Inside a cable drum, the 6.5 mm tether's inner end plugs into the shaft and has to reach the first layer of the winding without a kink. This part fills the hole there and guides it.

Datum: the drum's axis, level with the plug, which points along -x. The core is a tube of 160 mm outside and 3 mm wall. Its 50 mm hand hole is centred 12 mm toward -y. The shaft has a flat 12 mm from the axis, 18 mm wide and 32 mm long along the shaft. The plug stands on it, 16 mm in diameter at the foot and 44 mm long. The first layer's centre line is at 83.25 mm radius and leaves toward -y.

One layer wound at 200 N presses about 730 N onto the hole, and the full drum carries nine layers. The part must go on with the tether plugged in, and come off when it is wound off. 200 a year.

The part has to be a lid, a support and a curved guide at once. Printed in PA12 it comes out as one piece, curved slot included.

The lid is a 49.6 mm disc whose outside follows the core's 80 mm radius, so the winding runs over it without a step. Two legs, each 14 x 7.3 mm, stand astride the plug with 17 mm between them and rest on the shaft's flat. The winding pushes 12 mm off their middle, so one layer loads them with up to 730 x 12 / 477 mm³ + 730 / 204 mm² = 22 MPa. Tight layers above add to that, and printed PA12 bears about 48 MPa, which little more than two layers would reach if they pressed in full. The drum carries nine, so a drum wound at full pull needs a test.

A 7 mm slot leads the tether round a saddle on a 22 mm centre-line radius, 3.4 times its diameter, and meets the first layer at a tangent. A larger radius would need more depth than there is between plug and winding.

The slot is open to one side, so the part slips onto the plugged tether. It has no fastening; the winding keeps it in.

CAD program (build123d, mm):

```python
"""Core grommet. Fills the hand hole, and stands on the shaft's flat astride the plug. It slips sideways onto the tether, and its saddle leads that into the first layer.

With the tether wound off it lifts out. Origin on the drum's axis, level with the plug."""

from math import sqrt
from build123d import *

CORE_D = 160
HAND_HOLE = 50
HAND_HOLE_OFFSET = -12
TETHER_D = 6.5
SOCKET_FLAT_R = 12
SOCKET_FLAT_L = 32
TETHER_BEND_R = 22
FIRST_LAYER_R = (CORE_D + TETHER_D) / 2
TETHER_BEND = (-sqrt((FIRST_LAYER_R - TETHER_BEND_R) ** 2 - TETHER_BEND_R**2), -TETHER_BEND_R)  # centre of the arc from the plug into the first layer
UP = (0, 0, 1)
AHEAD = (1, 0, 0)
ASTERN = (-1, 0, 0)
LEFT = (0, 1, 0)
CUT = Mode.SUBTRACT


def facing(point, normal=UP, x_dir=None):
    """A place on a face, with its z out of the metal."""
    return Location(Plane(point, x_dir=x_dir or (LEFT if normal[0] else AHEAD), z_dir=normal))


def astern(x, y=0, z=0):
    return facing((x, y, z), ASTERN)


under, slot = TETHER_BEND[0], TETHER_D + 0.5
with BuildPart() as grommet:
    with BuildSketch(astern(under, HAND_HOLE_OFFSET)):
        Circle(HAND_HOLE / 2 - 0.2)
    extrude(amount=CORE_D / 2)
    Cylinder(CORE_D / 2, 2 * HAND_HOLE, mode=Mode.INTERSECT)
    with BuildSketch(astern(-SOCKET_FLAT_R)):
        Rectangle(14, SOCKET_FLAT_L - 0.4)
        Rectangle(14, 17, mode=CUT)
    extrude(amount=-under - SOCKET_FLAT_R)
    with BuildSketch():
        Circle(CORE_D)
        with Locations(TETHER_BEND):
            Circle(TETHER_BEND_R - slot / 2, mode=CUT)
    extrude(amount=slot / 2, both=True, mode=CUT)

result = grommet.part
```
